- Carries the rear lens group of a zoom lens and moves it up to 6 mm for zoom and focus.
- Datum, mm: lens axis; z forward from the ledge on which the frame rests at home.
- Lens: 22 across with two flats 15 apart, rim from z −3 to 0.
- Ledge opening: 24.8 x 17.8. Surrounding tube: 27.2 bore. A lid ends the travel at z 11.9.
- Guide rods, 1.2 across: (3.2, 10.8) and (5.6, −10.6).
- Lead screw M1.6, pitch 0.35, at (6.6, 9.6).
- A spring round the first rod, 3.4 outside and 3 inside, pushes the frame back with up to 0.35 N.
- Tilt blurs the picture: aim for under 0.5°.
- 200,000 a year.

Tilt decides the guide. With 0.04 mm of play on the rod, a bush 5.9 mm long limits it to 0.04/5.9 rad, or 0.4°. A bush only as thick as the 1.2 mm web would allow 1.9°. The bush is 2.9 mm across, so the spring fits round it, and its end meets the lid after exactly 6 mm.

The second rod runs in an open fork, which stops rotation without fighting the first rod.

The lens sits from behind in a 22.1 x 15.1 mm pocket against a 0.5 mm lip. The pocket's walls, 24.2 x 17.2 mm, dip through the ledge. The web above is 19.6 mm wide and rests on the ledge as the home stop.

The screw's boss stands close to the main bush, so its push hardly twists the frame. PBT-GF30 is moulded for stiffness, and the fine thread is tapped afterwards.

CAD program (CadQuery, mm):

```python
"""Rear frame."""

import cadquery as cq

RIB = 1.2
DRAFT = 0.6
BOSS = 3.4
REAR_D = 22
REAR_FLATS = 15
NUT = (6.6, 9.6)
ROD = (3.2, 10.8)
SIDE_ROD = (5.6, -10.6)
ROD_D = 1.2
ROD_PLAY = 0.04
BUSH_L = 5.9


def flat_round(d, flats, z0, z1):
    plane = cq.Workplane("XY", origin=(0, 0, z0))
    flat = plane.box(2 * d, flats, z1 - z0, centered=(True, True, False))
    return plane.circle(d / 2).extrude(z1 - z0).intersect(flat)


x, y = SIDE_ROD
frame = flat_round(REAR_D + 2.2, REAR_FLATS + 2.2, -3, 0).union(
    flat_round(REAR_D + 2.2, REAR_FLATS + 4.6, 0, RIB)
)

nut_boss = cq.Workplane("XY").center(*NUT).circle(BOSS / 2).extrude(RIB + 2)
rod_base = cq.Workplane("XY").center(*ROD).circle(3.6 / 2).extrude(RIB)
rod_bush = (
    cq.Workplane("XY", origin=(*ROD, RIB))
    .circle(2.9 / 2)
    .extrude(BUSH_L - RIB, taper=DRAFT)
)
# a fork on the far rod keeps it from swinging
fork = (
    cq.Workplane("XY")
    .center(x, y + 0.7)
    .rect(3.2, 2.6)
    .extrude(RIB)
)
frame = frame.union(nut_boss).union(rod_base).union(rod_bush).union(fork)

rod_hole = cq.Workplane("XY").center(*ROD).circle((ROD_D + ROD_PLAY) / 2).extrude(BUSH_L)
nut_hole = cq.Workplane("XY").center(*NUT).circle(1.6 / 2).extrude(BUSH_L)
fork_slot = (
    cq.Workplane("XY")
    .center(x, y - 0.1)
    .rect(ROD_D + ROD_PLAY, 1.8)
    .extrude(RIB)
)
frame = (
    frame.cut(flat_round(REAR_D + 0.1, REAR_FLATS + 0.1, -3, 0))
    .cut(flat_round(REAR_D - 1, REAR_FLATS - 1, 0, RIB))
    .cut(rod_hole)
    .cut(nut_hole)
    .cut(fork_slot)
)

result = frame
```
